An air cylinder drives a sliding carriage, but its rod and the carriage's guides are never quite in line. This coupling passes the push and pull and keeps side load off the rod.

Datum: the far face of the carriage's wall, on the rod's axis.

- The wall is 14 mm thick and has a 12.5 mm hole.
- The rod comes from the near side. Its last 20 mm are threaded M8 x 1.25 and carry a thin nut, 4 mm high, and a washer 16 mm across and 1.6 thick.
- On the far side there are 13 mm to a moving rail, and 32 mm between two bearing blocks. Across from the blocks, the carriage's side stands 30 mm from the axis one way, and another air cylinder 26.5 mm the other way. The rail goes in after the coupling.
- Force up to 190 N either way, reversing twice every 20 s.
- Misalignment up to 0.6 mm in any direction; end play at most 0.2 mm.
- It must be possible to hold it while the nut is tightened. 500 a year.

The rod must be clamped hard to something that is itself loose in the wall. So the bush is 0.1 mm longer than the wall is thick: the nut locks the washer against its end, and the wall stays free between washer and flange. With the usual ±0.2 mm on each length, though, the nut could clamp the wall. So the body's 14.1 mm is held to ±0.04 mm, and the carriage's designer is asked to hold the wall's 14 mm to ±0.04 mm too, which leaves 0.02 to 0.18 mm of end play. The body is 11 mm in a 12.5 mm hole, which gives 0.75 mm of float each way.

The flange is a hexagon 16 mm across flats, 18.5 over the corners and 4 thick, and leaves 9 mm to the rail. Two flats for a spanner wouldn't do, as it can't get at them: its head is about 34 mm wide, 2 mm more than the gap between the blocks, and its handle has no room to either side. A 16 mm socket, about 22 mm across, holds the hexagon from the far side while the nut is tightened, before the rail goes in. The M8 thread runs right through. With nut and washer on, about 12 mm of it is engaged, one and a half diameters.

At 190 N the washer bears on the wall with 190 / 78 mm² = 2.4 MPa, so wear from the sliding is slow. C45 hexagon bar, 16 mm across flats, is turned, and the piece is blackened.

The part in CadQuery (millimetres):

```python
"""Kick float bush."""

import math
import cadquery as cq


class FloatBush:
    """Screwed on a piston rod and locked by its nut over a washer. It is FLOAT_END longer than the wall that it passes, in a wider hole, so the rod takes no side load."""

    def __init__(self, thread, d, wall, flats):
        self.thread = thread
        self.d = d
        self.wall = wall
        self.flats = flats  # across the flange, a hexagon for a socket


FLOAT_FLANGE, FLOAT_END = 4, 0.1  # the body's length (wall + FLOAT_END) and the wall are each held to ±0.04
BLOCK = (28, 34, 61.4)
BRIDGE_X = -42
KICK_FLOAT = FloatBush(8, 11, -BRIDGE_X - BLOCK[0], 16)

size = KICK_FLOAT

bush = (
    cq.Workplane("XY")
    .workplane(offset=-FLOAT_FLANGE)
    .polygon(6, size.flats / math.cos(math.radians(30)))
    .extrude(FLOAT_FLANGE)
    .faces(">Z")
    .workplane()
    .circle(size.d / 2)
    .extrude(size.wall + FLOAT_END)
    .faces(">Z")
    .edges()
    .chamfer(0.3)
    .faces(">Z")
    .workplane()
    .hole(size.thread)
)

result = bush
```
